Design the blunt hook blade of one-hand pruning shears: it holds stems up to 18 mm while the cutting blade slides across its flat inner face (z = 0, hook on the plus side), and it carries the upper handle. Measured from the pivot, x toward the handle ends and y toward the palm, the shut cutting edge bows from (-6, -15) through (-29, -27) to (-49, -28) and must be covered; a bolt with an 8.2 mm square neck, its corners cut to 10 mm round, passes through the pivot with its head seated at z = 3.2; the return spring ends at (33, 13); and a lock bar at z = -0.4 to -2.9 needs a 4 mm wide support at (22, 10) for up to 1,700 N. The plastic handle holds the blade from x = 20 and ends at x = 137, the hand squeezes with 300 N at x = 102, and 400,000 a year must work in rain and sap.

Rain and sap on a sliding face call for a steel that needs no coating, and a hook needs no keen edge, so this is hardened 420 stainless.

- **Hook:** a concave edge of 45 mm radius cradles the stem. A square land 2 mm high backs the cut; above it a 60° bevel thins the edge.
- **Sliding face:** ground to 3.2 mm as far as x = 18.5. The tang keeps its 0.2 mm of stock. A 2 mm wide groove, 0.15 mm deep, takes sap.
- **Pivot:** an 8.3 mm square hole keys the bolt. Its 1.2 mm corner radii clear the neck and spare the hardened corners.
- **Tang:** it runs to x = 98, close to the hand, and its bends key the plastic. It is weakest beside the spring, about 7.7 mm deep: 300 × 75 ÷ (3.4 × 7.7² ÷ 6) = 670 MPa.
- **Bar support:** a 4 mm stud, half sheared 1.9 mm out of the strip in the blanking die, so it costs no extra piece.

The model, in CadQuery:

```python
"""Counter blade."""

from math import cos, radians, sin, tan
import cadquery as cq


def turned(x, y, angle):
    a = radians(angle)
    return x * cos(a) - y * sin(a), x * sin(a) + y * cos(a)


LOCK_ANGLE = 17
STUD_X, STUD_Y, STUD_D, STUD_H = 24, 3, 4, 1.9
STUD_AT = turned(STUD_X, STUD_Y, LOCK_ANGLE)
SPRING_HIGH = 13
HOOK_T = 3.2
HOOK_STOCK, GROUND_TO = 0.2, 18.5  # the inner face is ground as far as the blade sweeps
HOOK_LAND, HOOK_BEVEL = 2, 60
HOOK_EDGE = [(-11, 8.6, 13), (-11.3, -14.4, 6), (-30, -28.1, 45), (-50.3, -25.3, 1)]
HOOK = [
    *HOOK_EDGE, (-50.1, -30.2, 1), (-31, -32.6, 95), (-9, -27.3, 4), (-4.6, -20.2, 5), (9, -17.3, 20), (17.7, -4, 16), (15.6, 5.9, 2), (19.2, 6.4, 1.5),
    (21.3, 5.1, 2), (25.5, 5.3, 3), (27.4, SPRING_HIGH, 1.6), (39, SPRING_HIGH, 2), (43, 11, 6), (70, 13.3, 50),  # tang
    (98, 13, 2), (97, 18, 2), (70, 19.8, 50), (44.5, 18, 6), (38, 24.2, 2), (16.5, 17.3, 3),  # tang
    (13, 17.7, 2), (4, 15.5, 30),
]
SAP_AT, SAP_ANGLE, SAP_L, SAP_W, SAP_DEPTH = (-22, -25.8), 15, 22, 2, 0.15  # sap groove
SQUARE_HOLE = 8.3
SQUARE_R = 1.2


def corner_arcs(corners):
    """Start, middle and end of the arc at each corner but the first and last."""
    arcs = []
    for before, corner, after in zip(corners, corners[1:], corners[2:]):
        at, r = cq.Vector(*corner[:2]), corner[2]
        back = (cq.Vector(*before[:2]) - at).normalized()
        ahead = (cq.Vector(*after[:2]) - at).normalized()
        half = back.getAngle(ahead) / 2
        reach = r / tan(half)
        middle = at + (back + ahead).normalized() * (r / sin(half) - r)
        arcs.append([p.toTuple()[:2] for p in (at + back * reach, middle, at + ahead * reach)])
    return arcs


def outline(corners):
    arcs = corner_arcs([corners[-1], *corners, corners[0]])
    sketch = cq.Workplane("XY").moveTo(*arcs[-1][2])
    for start, middle, end in arcs:
        sketch = sketch.lineTo(*start).threePointArc(middle, end)
    return sketch.close()


def bevel(corners, angle, height):
    """What the wheel takes off along a cutting edge at z = 0, with the metal to its left."""
    points = [cq.Vector(*c[:2]) for c in corners]
    along = (points[1] - points[0]).normalized()
    # the line of the cutting edge, run on past its ends
    first = points[0] - along
    last = points[-1] + (points[-1] - points[-2]).normalized()
    path = cq.Workplane("XY").moveTo(first.x, first.y)
    for start, middle, end in corner_arcs(corners):
        path = path.lineTo(*start).threePointArc(middle, end)
    path = path.lineTo(last.x, last.y).wire().val()

    # the plane square to the path: x to its right, y along z
    across = cq.Plane(origin=first, xDir=along.cross(cq.Vector(0, 0, 1)), normal=along * -1)
    return (
        cq.Workplane(across)
        .polyline([(0, 0), (-abs(height) / tan(radians(angle)), height), (0.5, height), (0.5, 0)])
        .close()
        .sweep(path)
    )


def make_counter_blade():
    blade = outline(HOOK).extrude(HOOK_T + HOOK_STOCK).translate((0, 0, -HOOK_STOCK))
    square = cq.Workplane("XY").box(SQUARE_HOLE, SQUARE_HOLE, 4 * HOOK_T).edges("|Z").fillet(SQUARE_R)
    blade = blade.cut(square)  # keys the bolt
    ground = cq.Workplane("XY").box(80, 80, HOOK_STOCK, centered=(False, True, False))
    blade = blade.cut(ground.translate((GROUND_TO - 80, 0, -HOOK_STOCK)))

    # the stud is half sheared; the handle covers its pit
    stud = cq.Workplane("XY").center(*STUD_AT).circle(STUD_D / 2).extrude(-STUD_H)
    blade = blade.cut(stud.translate((0, 0, HOOK_T)))
    blade = blade.union(stud.translate((0, 0, -HOOK_STOCK)))

    blade = blade.cut(bevel(HOOK_EDGE, HOOK_BEVEL, HOOK_T - HOOK_LAND + 0.2).translate((0, 0, HOOK_LAND)))
    sap = (
        cq.Workplane("XY")
        .transformed(offset=(*SAP_AT, 0), rotate=(0, 0, SAP_ANGLE))
        .rect(SAP_L, SAP_W)
        .extrude(SAP_DEPTH)
    )
    return blade.cut(sap)


result = make_counter_blade()
```
